An android's left upper eyelid is worked by a small servo further back in the head. We need the rod between them, 20 a year.

The servo's crank and the lid's lever are both 13 mm long and stay parallel; the lid must copy the servo's angle through 45°. Their axes are 78 mm apart. On each crank pin sits a brass bush, 3.0 mm outside and 2.4 mm long, held between a flat face and a screw head. The rod has to turn freely there while the bush is clamped.

The servo pushes and pulls with 15 N in a blink, and with 46 N when stalled. A blink takes 0.1 s, so slack would show. No lubrication after assembly; dry, indoors.

Equal, parallel cranks make a parallelogram, so the rod's hole distance must equal the axis distance: 78 mm. Both holes are reamed to 3.03 mm. That leaves 0.03 mm of play on the bushes, too little to see at the lid.

The bushes are 2.4 mm long. A sheet of 2 mm leaves 0.4 mm in all, and the rod stays free when the screws are tight.

Pushing is the harder case for something so thin. At 5.2 mm wide the weak-way inertia is 3.5 mm⁴, and the rod buckles at about 390 N, eight times the stall force. Around the holes 1.1 mm remains on each side; 46 N over 4.3 mm² is 11 MPa.

Aluminium sheet is enough, then, and keeps the moving mass low. The outline is two round ends joined by straight lines, laser-cut, tumbled and anodised. The holes are reamed last: a coat of 10 µm would narrow them by 0.01 mm, a third of their play.

The model, in build123d:

```python
"""Upper lid link."""

import math
from collections import namedtuple
from build123d import *

EYE_Y = -82
EYE_Z = 45
JAW_Y, JAW_Z = -27, 0
Y = Vector(0, 1, 0)
Z = Vector(0, 0, 1)
CUT = Mode.SUBTRACT


def sin(degrees):
    return math.sin(math.radians(degrees))


def cos(degrees):
    return math.cos(math.radians(degrees))


def rod(d, start, way, length):
    return Solid.make_cylinder(d / 2, length, Plane(Vector(start), z_dir=way))


def holes(d, starts, way, depth):
    add([rod(d, p, way, depth) for p in starts], mode=CUT)


def link_outline(a, b, ra, rb, plane=Plane.XY):
    """Two circles and the tangents between them."""
    a, b = Vector(a), Vector(b)
    u = (b - a).normalized()
    lean = (ra - rb) / (b - a).length
    left, right = (u * lean + Z.cross(u) * (k * math.sqrt(1 - lean * lean)) for k in (1, -1))
    edges = [Edge.make_three_point_arc(a + left * ra, a - u * ra, a + right * ra), Edge.make_line(a + right * ra, b + right * rb),
             Edge.make_three_point_arc(b + right * rb, b + u * rb, b + left * rb), Edge.make_line(b + left * rb, a + left * ra)]
    return plane * Face(Wire(edges))


def pad(face, way, mode=Mode.ADD):
    extrude(face, amount=Vector(way).length, dir=Vector(way).normalized(), mode=mode)


PITCH = {2: 0.4, 2.5: 0.45, 3: 0.5, 4: 0.7, 5: 0.8, 6: 1, 8: 1.25, 10: 1.5}
LEAD_IN = 0.5
Hole = namedtuple("Hole", "kind d starts way depth")


def machine(table):
    for kind, d, starts, way, depth in table:
        if kind == "countersink":
            add([Solid.make_cone(d / 2, 0, d / 2, Plane(Vector(p), z_dir=way)) for p in starts], mode=CUT)
            continue
        holes(d, starts, way, depth)
        if kind == "blind":
            holes(d - PITCH[d], starts, way, depth + 2 * PITCH[d])
        if kind == "dowel":
            add([Solid.make_cone(d / 2, 0, 0.3 * d, Plane(Vector(p) + way * depth, z_dir=way)) for p in starts], mode=CUT)
        if kind == "socket":
            holes(d / 3, [Vector(p) + Plane(Vector(p), z_dir=way).x_dir * (d / 2) for p in starts], way, depth)
        if kind == "seat":
            add([Solid.make_cone(d / 2 + LEAD_IN, d / 2, LEAD_IN, Plane(Vector(p), z_dir=way)) for p in starts], mode=CUT)


def plate(face, way, table=()):
    with BuildPart() as piece:
        pad(face, way)
        machine(table)
    return piece.part


LINK_T = 2
LID_CRANK, GAZE_CRANK, EYE_PITCH_CRANK, GAZE_BACK, JAW_LEVER = 13, 7.5, 24, 30, 25
Seat = namedtuple("Seat", "y z tail out")
BOTH_PLATES = {"inner brow": Seat(-46, 98, -Y, False), "outer brow": Seat(-22, 98, Y, True), "cheek": Seat(-45, 14, -Y, True), "upper lip": Seat(-45, -3, -Y, False),
               "mouth corner": Seat(-45, -20, -Y, True), "upper lid": Seat(-4, EYE_Z, Z, False), "lower lid": Seat(13, EYE_Z, Z, False)}
SEATS = {"left": {**BOTH_PLATES, "eye pitch": Seat(EYE_Y + GAZE_BACK + EYE_PITCH_CRANK, 116, Y, False)},
         "right": {**BOTH_PLATES, "upper lid": Seat(30, EYE_Z + 10, -Y, False), "lower lid": Seat(30, EYE_Z - 10, -Y, False), "jaw": Seat(44, -18, Z, True)}}
Lever = namedtuple("Lever", "x z pivot knee crank swing slot", defaults=[None])
LEVERS = {"inner brow": Lever(21, 69, (-80, 72), None, LID_CRANK, 13, 6), "outer brow": Lever(38, 68, (-73, 79), (-71, 91), LID_CRANK, 10), "cheek": Lever(43, 17, (-72, 12), None, GAZE_CRANK, 11),
          "upper lip": Lever(8, -6, (-72, -3), None, GAZE_CRANK, 6), "mouth corner": Lever(32, -21, (-72, -26), None, GAZE_CRANK, 12)}
RUNNING = 0.03  # play of the reamed pivots
JAW_PIN = (JAW_Y, JAW_Z - JAW_LEVER)
LID_LEAN = {"upper lid": 112.5, "lower lid": -97.5}  # of the lever, up from straight ahead


def toward(r, up):
    return -r * cos(up), r * sin(up)


def crank(side, name):
    """From a servo's axis to its crank pin."""
    seat = SEATS[side][name]
    if name in LEVERS:
        return (Vector(0, *LEVERS[name].pivot) - Vector(0, seat.y, seat.z)).normalized() * LEVERS[name].crank
    if name in LID_LEAN:
        return Vector(0, *toward(LID_CRANK, LID_LEAN[name]))
    return Vector(0, *(toward(GAZE_CRANK, -59) if name == "jaw" else toward(EYE_PITCH_CRANK, 0)))


def crank_pin(side, name):
    return SEATS[side][name].y + crank(side, name).Y, SEATS[side][name].z + crank(side, name).Z


LINKS = {"Gaze link": GAZE_BACK, "Upper lid link": BOTH_PLATES["upper lid"].y - EYE_Y, "Lower lid link": BOTH_PLATES["lower lid"].y - EYE_Y,
         "Long lid link": math.dist(SEATS["right"]["upper lid"][:2], (EYE_Y, EYE_Z)), "Eye pitch link": SEATS["left"]["eye pitch"].z - EYE_Z, "Jaw link": math.dist(JAW_PIN, crank_pin("right", "jaw"))}


def link_holes(name):
    return [Hole("ream", 3 + RUNNING, [(0, 0, 0)], Z, LINK_T), Hole("ream", (2 if name == "Gaze link" else 3) + RUNNING, [(LINKS[name], 0, 0)], Z, LINK_T)]


name = "Upper lid link"

result = plate(link_outline((0, 0), (LINKS[name], 0), 2.6, 2.6), Z * LINK_T, link_holes(name))
```
